A 3 x 0.5 mm steel screw turns inside a prosthetic thumb, and this part turns its rotation into a pull on the thumb's tip. It slides 6.8 mm in a 7 mm bore. At its front a brass link 2.5 mm thick hangs on a 2 mm hardened pin, 6 mm long, and the link's eye has a radius of 2.3 mm. Take the pin as datum: with the part drawn right in, a fixed 2 mm dog, square to the pin, stands 4.6 mm behind it and reaches to 2.4 mm from the axis; the screw's thread then runs from 2.7 to 11.8 mm behind the pin. The dog must stop rotation and both ends of the stroke. The bore gives 13.8 mm behind the pin. The pull is 385 N while moving and about 500 N standing. Lubrication is grease for life. Needed: 200 a year.

A steel screw under 385 N wants a bearing metal against it, so the nut is phosphor bronze, turned and tapped from bar. The outside is 6.95 mm, to slide in the 7 mm bore. The thread is 6 mm long, twelve turns, which sees about 14 MPa at 385 N in mid-stroke, where all of it engages. Drawn right in, its last 1.7 mm lies behind the screw's thread; drawn right out, its first 2 mm lies ahead of the screw's end. About eight turns then carry the pull, at 21 MPa. Handbooks allow steel on bronze 17 to 24 MPa at low speed, so this passes with little to spare; the 27 MPa at 500 N comes only with the screw standing. The nut's thread sits at the rear; ahead of it the bore opens to 3.1 mm so that the screw can pass as the nut draws in.

The front is a fork with a 2.7 mm slot for the link, cut 2.7 mm behind the pin to clear the eye. The pin's hole is reamed to 1.98 mm, so the pin grips.

A closed keyway, 2.1 mm wide, is milled along one side. Its end centres are 6.8 mm apart, so its ends are the stops. The floor lies 2.2 mm from the axis, 0.2 mm clear of the dog, with 0.65 mm left over the open bore. The nut is 15.8 mm long.

The part in CadQuery (millimetres):

```python
"""Thumb drive nut."""

import math
import cadquery as cq

THUMB_SHUT = 16
THUMB_OPEN = 76
PIN_D = 2
RUN, TIGHT = 0.05, 0.02  # a pin's hole is reamed so much over size to run, or under size to grip
EYE_R = 2.3
CLEVIS_T = 2.5
THUMB_ROOM = 7
NUT_D, NUT_END, NUT_THREAD, NUT_FORK = 7, -6.5, 6, CLEVIS_T + 0.2
LEAD_D = 3
GUIDE, KEYWAY_W, KEYWAY_R = -4.6, 2.1, 2.2
THUMB_ANCHOR = (-4.7, 5.2)  # side links, from the pivot
THUMB_JOINT, THUMB_CRANK, TIP_SHUT = (68, 9.5), (5.5, -7), 42
THUMB_DRIVE_Z = 3
THUMB_CLEVIS_L = 7


def polar(radius, angle, centre=(0, 0)):
    return (centre[0] + radius * math.cos(math.radians(angle)), centre[1] + radius * math.sin(math.radians(angle)))


def bearing(start, end):
    return math.degrees(math.atan2(end[1] - start[1], end[0] - start[0]))


def flexed(point, angle, centre=(0, 0)):
    """A point (x, z) of a segment that is closed by angle about centre."""
    return polar(math.hypot(*point), bearing((0, 0), point) - angle, centre)


def crank_angle(anchor, joint, crank, length):
    """How far a segment is closed whose crank pin hangs on a link from anchor."""
    span, radius = math.dist(anchor, joint), math.hypot(*crank)
    opening = math.degrees(math.acos((span**2 + radius**2 - length**2) / (2 * span * radius)))
    return bearing((0, 0), crank) - (bearing(anchor, joint) - 180 + opening)


def nut_pin(pin, height, length):
    """Where the nut's pin stands on its axis when the clevis link's other eye is at pin."""
    return (pin[0] - math.sqrt(length**2 - (pin[1] - height) ** 2), height)


SIDE_LINK_L = round(math.dist(flexed(THUMB_ANCHOR, THUMB_SHUT), flexed(THUMB_CRANK, TIP_SHUT, THUMB_JOINT)), 1)


def tip_angle(lift):
    return crank_angle(flexed(THUMB_ANCHOR, lift), THUMB_JOINT, THUMB_CRANK, SIDE_LINK_L)


def tip_pin(lift):
    return flexed(THUMB_CRANK, tip_angle(lift), THUMB_JOINT)


def thumb_nut(lift):
    return nut_pin(tip_pin(lift), THUMB_DRIVE_Z, THUMB_CLEVIS_L)


THUMB_DRIVE_X = thumb_nut(THUMB_SHUT)[0]
THUMB_STROKE = thumb_nut(THUMB_OPEN)[0] - THUMB_DRIVE_X
FORK_FLOOR = -EYE_R - 0.4


def nut_profile(room):
    r, end = (NUT_D - RUN) / 2, NUT_END - room
    return [(r - 0.6, EYE_R), (r, EYE_R - 0.6), (r, end + 0.3), (r - 0.3, end)]


room = THUMB_ROOM
stroke = THUMB_STROKE

profile = nut_profile(room)
end, thread = profile[-1][1], LEAD_D / 2
nut = (
    cq.Workplane("XZ")
    .polyline([*profile, (thread, end), (thread, end + NUT_THREAD), (thread + 0.05, end + NUT_THREAD), (thread + 0.05, EYE_R)])
    .close()
    .revolve(360, (0, 0, 0), (0, 1, 0))
)
fork = cq.Workplane("XY", origin=(0, 0, FORK_FLOOR)).box(NUT_D, NUT_FORK, 6, centered=(True, True, False))
pin_hole = cq.Workplane("XZ").circle((PIN_D - TIGHT) / 2).extrude(NUT_D, both=True)
keyway = (  # the keyway's ends stop the stroke
    cq.Workplane("YZ", origin=(KEYWAY_R, 0, 0))
    .center(0, GUIDE - stroke / 2)
    .slot2D(stroke + KEYWAY_W, KEYWAY_W, 90)
    .extrude(2)
)

result = nut.cut(fork).cut(pin_hole).cut(keyway)
```
